A toy robot's level shaft is a bare 2 mm steel hexagon, and this pinion on it must drive an acetal crown gear of 30 teeth at module 0.5. The crown's axis is upright, and its teeth lie between 7.2 and 8.75 mm from it. Along the shaft, measured from that axis, a stop at 6.4 mm and the gearbox wall at 9.4 mm bound the room for the teeth. In the wall is a plain bore of 4.08 mm, in which this end of the shaft should run. The crown's clutch slips at 140 N mm, which asks for 54 N mm here at 95 rpm. The pinion must neither turn nor creep on the shaft. One goes into each of 200,000 robots a year.

The shaft leaves little metal: from the hexagon's corners to the root of a 10-tooth pinion there is 0.87 mm. A plastic pinion pressed on there would relax and could split, so this one is zinc. Die casting gives teeth, hub and bore in one shot.

The face is 2.6 mm wide and covers the crown's 1.55 mm of tooth with room on both sides. It leaves 0.4 mm of play between stop and wall. The profile is shifted by +0.3 module, which thickens the roots. A tooth carries 54/2.5 = 22 N.

The bore needs draft, and I use that for the grip. It narrows from both ends to a waist of 1.97 mm across flats, where the teeth meet the hub, and the waist bites on the 2 mm shaft. A flared mouth at the toothed end starts the press straight.

The hub is 4 mm across and 4.5 mm long. It runs in the gearbox wall, so the shaft needs no bush at this end.

The model, in FreeCAD:

```python
"""Cross pinion. Of zinc, for the clutch's full torque; it is pressed onto the bare shaft, on which the waist of its bore bites. z runs along the shaft, away from the crown's axis, and is 0 where the teeth meet the hub, 9.2 mm from that axis.
When the shaft is turned by ARM_CRANK_TURN about z, one tooth points down at the crown."""

import math
import FreeCAD as App
import Part
from FreeCAD import Vector

FINE_DRAFT = 0.6
LEAD_IN = 0.4
MODULE = 0.5
BACKLASH = 0.03
SHIFT = 0.3
PINION_TEETH = 10
CROSS_FACE = 2.6
CROSS_HEX = 2
HUB_D = 4
ARM_CRANK_TURN = -55


def polar(length, angle, z=0):
    return Vector(length * math.cos(math.radians(angle)), length * math.sin(math.radians(angle)), z)


def slope(angle):
    return math.tan(math.radians(angle))


def hexagon(flats, z):
    corners = [polar(flats / math.sqrt(3), 60 * k, z) for k in range(6)]
    return Part.makePolygon(corners + corners[:1])


def peg(d, length, draft=FINE_DRAFT):
    return Part.makeCone(d / 2, d / 2 - length * slope(draft), length)


def hex_mouth(z, flats):
    """The flared mouth of a hexagonal bore that opens downward at z."""
    return Part.makeLoft([hexagon(flats - 0.1, z + LEAD_IN + 0.1),
                          hexagon(flats + LEAD_IN + 0.1, z - 0.1)], True, True)


def gear(teeth, shift=0, turn=0, module=MODULE):
    """An involute wheel's face, with a tooth at the angle turn."""
    pitch = module * teeth / 2
    base, root, tip = pitch * math.cos(math.radians(20)), pitch - module * (1.25 - shift), pitch + module * (1 + shift)

    def unrolled(r):
        a = math.acos(min(base / r, 1))
        return math.degrees(math.tan(a) - a)

    def half(r):
        return math.degrees(math.pi / 2 + 2 * shift * slope(20) - BACKLASH / module) / teeth + unrolled(pitch) - unrolled(r)

    radii, edges = [base, (base + tip) / 2, tip], []
    for k in range(teeth):
        at = turn + 360 * k / teeth
        up = [polar(r, at - half(r)) for r in radii]
        down = [polar(r, at + half(r)) for r in reversed(radii)]
        feet = polar(root, at - half(root)), polar(root, at + half(root))
        next_foot = polar(root, at + 360 / teeth - half(root))
        edges += [
            Part.LineSegment(feet[0], up[0]).toShape(),
            Part.Arc(*up).toShape(),
            Part.LineSegment(up[2], down[0]).toShape(),
            Part.Arc(*down).toShape(),
            Part.LineSegment(down[2], feet[1]).toShape(),
            Part.LineSegment(feet[1], next_foot).toShape(),
        ]
    return Part.Face(Part.Wire(edges))


pinion = gear(PINION_TEETH, SHIFT, -90 - ARM_CRANK_TURN).extrude(Vector(0, 0, -CROSS_FACE))
pinion = pinion.fuse(peg(HUB_D, 4.5)).removeSplitter()
for way in (1, -1):
    waist = hexagon(CROSS_HEX - 0.03, 0)
    end = hexagon(CROSS_HEX - 0.03 + 2 * 5 * slope(FINE_DRAFT), 5 * way)
    pinion = pinion.cut(Part.makeLoft([waist, end], True, True))
pinion = pinion.cut(hex_mouth(-CROSS_FACE, CROSS_HEX))

result = pinion
Part.show(result)
```
